When a folding rescue stair is raised, this leg props its rear end. It hangs on a 9.5 mm bolt. From the bolt's axis, a is measured down the leg and d toward its back, in mm.
- It is clamped on a tube across a 108 mm gap, in which the 100 mm wide stair turns.
- Raised, it leans 7°, foot toward its back, on a flat plate 273.7 mm below the bolt, carrying 22.2 kN.
- The stair's two heels, 45 to 50 mm off centre, press down on it at a 27, d 46 to 53, with up to 27 kN. This contact also stops its swing.
- An 8 mm lock pin passes through its back at a 261.6. The 36 mm wide tab that it enters curves up to 2 mm above the plate under the foot's middle.
- Folded, the stair lies inside it down to d 48.5, its back rests at d 53, and 14.3 mm hexagons project from the stair at a 112 and 232, d 7. A 40 mm hole in the stair's floor, centred at a 107, leaves room for fingers put through the leg's back.
- 3,000 a year, without press tools. Swung by a gloved hand.

A channel suits both poses: it is a stiff column when raised and a tray for the stair when folded. I cut it by laser from 4 mm, 450 HB plate and bend two flanges up at 12 mm inside radius, 108 mm apart inside. The web fills d 49 to 53, so the folded stair clears it by 0.5 mm.

The web stops 27 mm short of the bolt. Its end is the shoulder that the heels press on, so load can't spread the leg. Beyond it the flanges carry on as round lobes of 26 mm radius, with at least 9 mm of metal round the bolt hole.

Elsewhere the flanges are only 40 mm deep, with shallow round notches for the hexagons. Their lower ends are cut at 7°, so both stand flat. A 7 mm deep relief in the web's foot clears the tab's bend, and the lock hole is 10 mm for an easy fit. A 50 × 46 mm opening gives fingers a hold.

CAD program (FreeCAD, mm):

```python
"""Leg, lying on its back: x = -a and z = 53 - d, so the bolt's axis is at x 0, z 53. The ramp is the stair."""

import FreeCAD as App
import Part
from FreeCAD import Vector
from math import atan2, cos, radians, sin, sqrt, tan

T = 4
BEND = 3  # inside radius of every bend, in thicknesses, as quenched plate needs
BEND_R = BEND * T
SETBACK = BEND_R + T
BOLT_HOLE = 10
PIVOT_Z = 45
RAMP_W = 100
SIDE_GAP = 4  # washer and running play, each side of the ramp
OUTER_W = RAMP_W + 2 * (SIDE_GAP + T)  # over the leg's flanges
RISE = 76
RUN = 93
SLOPE = atan2(RISE, RUN)
TOP_PIVOT = (353, 12)
TIES = [(121, 5), (241, 5)]  # the bolts under the two middle treads
LEAN = radians(7)
LEG_DROP = PIVOT_Z + TOP_PIVOT[1] - T  # pivot to the web's back
LEG_DEPTH = 40
LEG_SHOULDER = 27  # the web's top edge: swung fully out, it stands under the ramp's heels, so that load cannot spread the leg
LOBE_R, LOBE_X, NECK_R = 26, -4, 30
FOOT_R = 5
NUT_NOTCH_R = 11
HAND_HOLE_X, HAND_HOLE = -86, (50, 46)  # the opening's middle; its length and width
FOOT_RELIEF = (7, 44)  # clears the tab's bend
LOCK_HOLE = 10
TAB_HOLE_AT = 9
TAB_GAP = 4  # to the raised leg, whose foot moves with the play at its stop

APEX_X = TOP_PIVOT[0] * cos(SLOPE) - TOP_PIVOT[1] * sin(SLOPE)
APEX_Z = PIVOT_Z + TOP_PIVOT[0] * sin(SLOPE) + TOP_PIVOT[1] * cos(SLOPE)
LEG_L = (APEX_Z - T + (LEG_DROP - SETBACK) * sin(LEAN)) / cos(LEAN)  # pivot to the web's foot
TAB_X = APEX_X + (LEG_DROP - T - TAB_GAP + BEND_R + (APEX_Z - SETBACK) * sin(LEAN)) / cos(LEAN)  # where its bend starts
LOCK_AT = (TAB_X - APEX_X) * sin(LEAN) + (APEX_Z - SETBACK) * cos(LEAN) - TAB_HOLE_AT  # pivot to the lock hole


def edges_along(shape, axis):
    return [
        e
        for e in shape.Edges
        if isinstance(e.Curve, Part.Line) and abs(e.Curve.Direction.dot(axis)) > 0.999
    ]


def rounded_block(x, length, width, radius):
    """A block as thick as the plate, centred on (x, 0), with its upright edges rounded."""
    block = Part.makeBox(length, width, T, Vector(x - length / 2, -width / 2, 0))
    return block.makeFillet(radius, edges_along(block, Vector(0, 0, 1)))


def leg_web():
    hand_hole = rounded_block(HAND_HOLE_X, HAND_HOLE[0], HAND_HOLE[1], 2 * T)
    foot_relief = rounded_block(-LEG_L, 2 * FOOT_RELIEF[0], FOOT_RELIEF[1], T / 2)
    width = OUTER_W - 2 * SETBACK
    web = Part.makeBox(LEG_L - LEG_SHOULDER, width, T, Vector(-LEG_L, -width / 2, 0))
    lock_hole = Part.makeCylinder(LOCK_HOLE / 2, T, Vector(-LOCK_AT, 0, 0))
    return web.cut(lock_hole).cut(hand_hole).cut(foot_relief)


def leg_flange():
    """One side of the leg: a foot cut at the lean, and a lobe round the top pivot."""
    height = LEG_DEPTH - SETBACK
    pivot = LEG_DROP - SETBACK
    inward = Vector(0, -1, 0)

    def at(x, z):
        """A point on the flange's outer face, z from the end of the bend."""
        return Vector(x, OUTER_W / 2, SETBACK + z)

    def drill(x, z, radius):
        return Part.makeCylinder(radius, T, at(x, z), inward)

    # the neck's arc touches the lobe and the top edge
    neck_dy = height + NECK_R - LOBE_R
    neck_dx = sqrt((LOBE_R + NECK_R) ** 2 - neck_dy**2)
    share = LOBE_R / (LOBE_R + NECK_R)
    neck_mid = (atan2(neck_dy, neck_dx) + radians(90)) / 2  # below the horizontal

    foot = at(-LEG_L, 0)
    lobe_start = at(LOBE_X, 0)
    touch = at(LOBE_X - share * neck_dx, LOBE_R + share * neck_dy)
    neck_middle = at(
        LOBE_X - neck_dx + NECK_R * cos(neck_mid),
        height + NECK_R - NECK_R * sin(neck_mid),
    )
    neck_end = at(LOBE_X - neck_dx, height)
    foot_top = at(height * tan(LEAN) - LEG_L, height)
    outline = [
        Part.LineSegment(foot, lobe_start),
        Part.Arc(lobe_start, at(LOBE_X + LOBE_R, LOBE_R), touch),
        Part.Arc(touch, neck_middle, neck_end),
        Part.LineSegment(neck_end, foot_top),
        Part.LineSegment(foot_top, foot),
    ]
    side = Part.Face(Part.Wire([c.toShape() for c in outline])).extrude(inward * T)
    corner = min(
        edges_along(side, inward),
        key=lambda e: e.CenterOfMass.distanceToPoint(foot_top),
    )
    side = side.makeFillet(FOOT_R, [corner])
    side = side.cut(drill(0, pivot, BOLT_HOLE / 2))

    # clear the tie bolts when folded
    notches = [(x - TOP_PIVOT[0], pivot + z - TOP_PIVOT[1]) for x, z in TIES]
    for x, z in notches:
        side = side.cut(drill(x, z, NUT_NOTCH_R))
    notch_edges = [
        e
        for e in edges_along(side, inward)
        if notches[0][0] - NUT_NOTCH_R < e.CenterOfMass.x < notches[-1][0] + NUT_NOTCH_R
        and abs(e.CenterOfMass.z - LEG_DEPTH) < 1
    ]
    side = side.makeFillet(T / 2, notch_edges)

    # bend relief
    side = side.cut(drill(T / 2 - LEG_SHOULDER, 0, T / 2))

    bend_y = OUTER_W / 2 - SETBACK
    section = Part.makePolygon([
        Vector(-LEG_L, bend_y, 0),
        Vector(-LEG_L, bend_y, T),
        Vector(-LEG_SHOULDER, bend_y, T),
        Vector(-LEG_SHOULDER, bend_y, 0),
        Vector(-LEG_L, bend_y, 0),
    ])
    bend = Part.Face(section).revolve(Vector(0, bend_y, SETBACK), Vector(1, 0, 0), 90)
    return bend.fuse(side)


flange = leg_flange()
other_flange = flange.mirror(Vector(0, 0, 0), Vector(0, 1, 0))
result = leg_web().fuse(flange).fuse(other_flange).removeSplitter()
Part.show(result)
```
